Two poppet valves feed and empty a cryopump's helium cylinder. One body must serve both. Depths are from the case's recess floor; the cylinder is above, the crank chamber below.

- Case bores: M14 × 1 thread to 7.8 mm, 13 mm diameter to 9.5 mm, then 11 mm. The inlet's narrows to 9.5 mm at 21.5 mm depth, and a 5 mm supply gallery enters its side about 18 mm down. The exhaust's stays 11 mm, open to the chamber.
- Poppet: 45° cone from 6 to 7.6 mm diameter, smallest at 5.5 mm depth; 3.95 mm stem pointing down; lifts 1.2 mm.
- Plain washer on the spring: 9 mm outside, pushes up at 29 mm depth with 76 N.
- Inlet stem seal: 4 × 7 × 2.2 mm.
- Supply 21 bar, chamber 7 bar. The inlet must leak to neither side.
- Nothing may project above the floor.
- 35 million closings in dry helium.
- 600 a year.

The body is a screw-in cartridge, so seat and stem guide are cut in one part and can be renewed together. It is turned from CuSn12 bronze, whose seat can be lapped. As a stem guide this bronze normally wants oil, and gets by dry only under light side load. 35 million closings, at 1.2 mm up and 1.2 mm down, slide the stem 84 km, so the guide's wear must be measured in a life test in dry helium before the body is released.

Supply gas enters round an 8.5 mm waist, passes a 4 mm cross hole and rises through the 6 mm throat. The cross hole's two mouths give 25 mm², more than the 16 mm² left round the stem, so they don't throttle the flow. The seat is a 0.5 mm chamfer at 45°. Above it, a 10 mm mouth leaves 1.2 mm round the poppet.

O-ring grooves at 12.5 and 24 mm seal either side of the gallery. The lower ring fits the 9.5 mm bore, so it passes down the 11 mm bore without touching the gallery's edge.

The stem runs in a 4 mm bore. A 7 mm pocket at the foot takes the inlet's seal; in the exhaust it stays empty. A slot 1.5 mm wide and 2 mm deep takes the driver, so nothing stands above the floor.

CAD program (OpenSCAD, mm):

```openscad
// Valve body.

$fn = 96;

PLAY = 0.05;  // per side, between the body and its bores
EDGE = 0.5;
GLAND = [1.15, 2];  // 1.5 mm O-ring cord: depth and width of its room
STEM_D = 4;
GAS_HOLE = 4;
VALVE_THREAD = 14;
VALVE_NECK = 12.7;
VALVE_D = 11;
VALVE_FOOT = 9.5;
THROAT = 6;
// down from the valve's top, as far as VALVE_L; so are VALVE_PORT and each ring's second figure
VALVE_SEAT = 5.5;
VALVE_HEAD = 9.5;
VALVE_WAIST = 15;
VALVE_STEP = 21.5;
VALVE_L = 29;
VALVE_RINGS = [[VALVE_D, 12.5], [VALVE_FOOT, 24]];
VALVE_MOUTH = 10;
VALVE_PORT = 18;
SLOT_W = 1.5;
SLOT_H = 2;
STEM_SEAL_D = 7;
STEM_SEAL_W = 2.4;
FOOT_EDGE = 0.3;
eps = 0.01;

module cone(d0, d1, z0, z1) {
    translate([0, 0, z0])
        cylinder(h = z1 - z0, r1 = d0 / 2, r2 = d1 / 2);
}

module boss(d, z0, z1) {
    cone(d, d, z0, z1);
}

module cross_hole(d, z) {
    translate([0, 0, z])
        rotate([0, 90, 0])
            cylinder(h = VALVE_THREAD + 1, d = d, center = true);
}

module groove(root, z0, z1) {
    rotate_extrude()
        translate([root / 2, z0])
            square([root / 2, z1 - z0]);
}

module ring_groove(bore, z) {
    groove(bore - 2 * GLAND[0], z - GLAND[1] / 2, z + GLAND[1] / 2);
}

module cartridge_head() {
    boss(VALVE_THREAD, -6 + EDGE, 0);
    cone(VALVE_THREAD - 2 * EDGE, VALVE_THREAD, -6, -6 + EDGE);
    boss(VALVE_NECK, -VALVE_HEAD, -6);
    boss(VALVE_D - 2 * PLAY, -VALVE_WAIST, -VALVE_HEAD);
}

module foot() {
    d = VALVE_FOOT - 2 * PLAY;
    boss(THROAT + 2.5, -VALVE_STEP, -VALVE_WAIST);
    boss(d, FOOT_EDGE - VALVE_L, -VALVE_STEP);
    cone(d - 2 * FOOT_EDGE, d, -VALVE_L, FOOT_EDGE - VALVE_L);
}

difference() {
    union() {
        cartridge_head();
        foot();
    }

    for (ring = VALVE_RINGS)
        ring_groove(ring[0], -ring[1]);

    boss(VALVE_MOUTH, EDGE - VALVE_SEAT, eps);
    cone(THROAT, THROAT + 2 * (EDGE + eps), -VALVE_SEAT, EDGE - VALVE_SEAT + eps);
    boss(THROAT, EDGE - VALVE_STEP, eps);
    boss(STEM_D, -VALVE_L - eps, eps);
    boss(STEM_SEAL_D, -VALVE_L - eps, STEM_SEAL_W - VALVE_L);
    cone(STEM_SEAL_D + 2 * (FOOT_EDGE + eps), STEM_SEAL_D, -VALVE_L - eps, FOOT_EDGE - VALVE_L);

    cross_hole(GAS_HOLE, -VALVE_PORT);
    cube([VALVE_THREAD + 1, SLOT_W, 2 * SLOT_H], center = true);  // driver slot
}
```
